- Function: takes torque from a reducer to a robot's drive wheel and carries that wheel.
- Positions run along the axis from the inboard face of the inner bearing.
- Reducer output: bore 20, from -20.5 to 0, with a 6 x 6 x 16 key.
- Bearings 6005, bore 25, at 0 to 12 and 21 to 33, tight on the axle.
- Seal lip for a 25 shaft, between 34 and 42.
- Wheel hub: bore 20, from 43 to 69.5, with a 6 x 6 x 25 key; the wheel must come off outward.
- Tyre's middle at 35, radius 125.
- Torque: 15 N m steady, 35 N m peak.
- Wheel load 1,080 N, with 320 N sideways at the floor.
- Wet surroundings at the wheel end.
- Needed: 4,000 a year.

Bending from the sideways force governs. At the wheel shoulder it is 320 x 125 + 1,080 x 8 = 48.6 N m. Counting only the 16.5 mm left under the keyseat, the bending stress is 110 MPa, which C45 carries well.

The axle is turned in steps that place everything. A 30 mm collar between the bearings sets their 9 mm gap. The 25.01 mm journals hold the inner rings tight, and the outer one runs on under the seal. Both ends are 19.98 mm, to slide into reducer and wheel. Nickel plating guards the wet end.

At 35 N m each key carries 3.5 kN. The short inner key bears on 10 x 3.0 mm of the axle, about 117 MPa. The wheel's keyseat runs out at the end.

The axle stops 0.5 mm inside the hub's outer face, so a washer and an M8 screw in the tapped end clamp the hub to its shoulder.

The part in build123d (millimetres):

```python
"""Axle. z points outward to the wheel; the inboard face of the inner bearing, the brief's zero, lies at z = 143."""

import math
from build123d import *

HIGH = (Align.CENTER, Align.CENTER, Align.MAX)
CUT = Mode.SUBTRACT
PITCH = {3: 0.5, 4: 0.7, 5: 0.8, 6: 1, 8: 1.25, 10: 1.5}
JOURNAL = 0.01


def top(z):
    return Plane.XY.offset(z)


SPIGOT_Z = 143
AXLE_BEARING = (25, 47, 12, 32)
OUTER_BEARING_Z = 164
HUB_Z = 186
HUB_END = 212.5
AXLE_THREAD = (8, 16)
AXLE_KEY = (133, 6, 16, 20)
WHEEL_KEY = (HUB_END - 13, 6, 25, 20)  # 22 of it bears: 64 MPa at 35 Nm
AXLE_KEYS = [AXLE_KEY, (WHEEL_KEY[0] + 2, 6, WHEEL_KEY[2] + 4, 20)]  # the wheel's keyseat runs out at the end
AXLE = (123, [(19.98, SPIGOT_Z), (AXLE_BEARING[0] + JOURNAL, SPIGOT_Z + AXLE_BEARING[2]), (30, OUTER_BEARING_Z), (AXLE_BEARING[0] + JOURNAL, HUB_Z), (19.98, HUB_END - 0.5)], [])


def oblong(width, height, r=0, at=(0, 0)):
    return [(at[0] + i * width / 2, at[1] + j * height / 2, r) for i, j in ((1, -1), (1, 1), (-1, 1), (-1, -1))]


def ring(points, place):
    """A closed wire with round corners; place(u, v) says where a point of the outline lies."""
    corners, turns, edges = [Vector(u, v) for u, v, _ in points], [], []
    for k, (here, (_, _, r)) in enumerate(zip(corners, points)):
        a, b = (corners[k - 1] - here).normalized(), (corners[(k + 1) % len(corners)] - here).normalized()
        half = math.radians(a.get_angle(b)) / 2
        turns.append([here + a * (r / math.tan(half)), here + (a + b).normalized() * (r / math.sin(half) - r), here + b * (r / math.tan(half))] if r else [here])
    for turn, following in zip(turns, turns[1:] + turns[:1]):
        if len(turn) > 1:
            edges.append(Edge.make_three_point_arc(*(place(p.X, p.Y) for p in turn)))
        run = [Vector(place(p.X, p.Y)) for p in (turn[-1] + (following[0] - turn[-1]) * (k / 8) for k in range(9))]
        if (run[8] - run[0]).length > 1e-4:
            straight = (run[4] - (run[0] + run[8]) / 2).length < 0.01
            edges.append(Edge.make_line(run[0], run[8]) if straight else Edge.make_spline(run, parameters=list(range(9))))
    return Wire(edges)


def on(plane, height=0):
    return lambda u, v: plane.from_local_coords((u, v, height))


def sketch(points, plane=Plane.XY, height=0):
    """An outline as a face that looks along the plane's normal."""
    face = Face(ring(points, on(plane, height)))
    return face if face.normal_at().dot(plane.z_dir) > 0 else -face


def bore(planes, points, d, depth=None, above=0):
    """Holes into one plane or several: to a depth, or through a wall that lies there."""
    depth, above = (depth, above) if depth else (11, 7)
    with Locations([plane.location * Pos(u, v, above) for plane in (planes if isinstance(planes, list) else [planes]) for u, v in points]):
        Cylinder(d / 2, depth + above, align=HIGH, mode=CUT)


def spin(points, arc=360, mode=Mode.ADD):
    """Revolves (radius, z) or (radius, z, corner radius) about z, evenly to each side of +x."""
    revolve(sketch([(*p, 0)[:3] for p in points], Plane.XZ).rotate(Axis.Z, -arc / 2 * (arc < 360)), Axis.Z, arc, mode=mode)


def contour(start, steps, inside=False, c=0.5):
    """The (radius, z) line of a stepped shaft or bore, with a chamfer on each edge that stands out."""
    out, line = -1 if inside else 1, []
    for k, (d, end) in enumerate(steps):
        r, lips = d / 2, [not 0 <= j < len(steps) or out * (d - steps[j][0]) > 2 * c for j in (k - 1, k + 1)]
        line += [(r - out * c, start), (r, start + c)] if lips[0] else [(r, start)]
        line += [(r, end - c), (r - out * c, end)] if lips[1] else [(r, end)]
        start = end
    return line


def turned(start, outside, inside):
    spin(contour(start, outside) + (contour(start, inside, True)[::-1] if inside else [(0, outside[-1][1]), (0, start)]))


def tapped(plane, points, d, depth):
    """Blind tapped holes; the tap drill goes three pitches deeper."""
    bore(plane, points, d, depth)
    bore(plane, points, d - PITCH[d], depth + 3 * PITCH[d])


def keyseat(middle, width, length, shaft):
    """A DIN 6885 keyseat on the +x side of a shaft along z."""
    depth = width / 2 + 0.5
    extrude(sketch(oblong(width, length, width / 2, (0, middle)), Plane.YZ, shaft / 2 - depth), width, mode=CUT)


with BuildPart() as axle:
    turned(*AXLE)
    tapped(top(AXLE[1][-1][1]), [(0, 0)], *AXLE_THREAD)
    for key in AXLE_KEYS:
        keyseat(*key)

result = axle.part
```
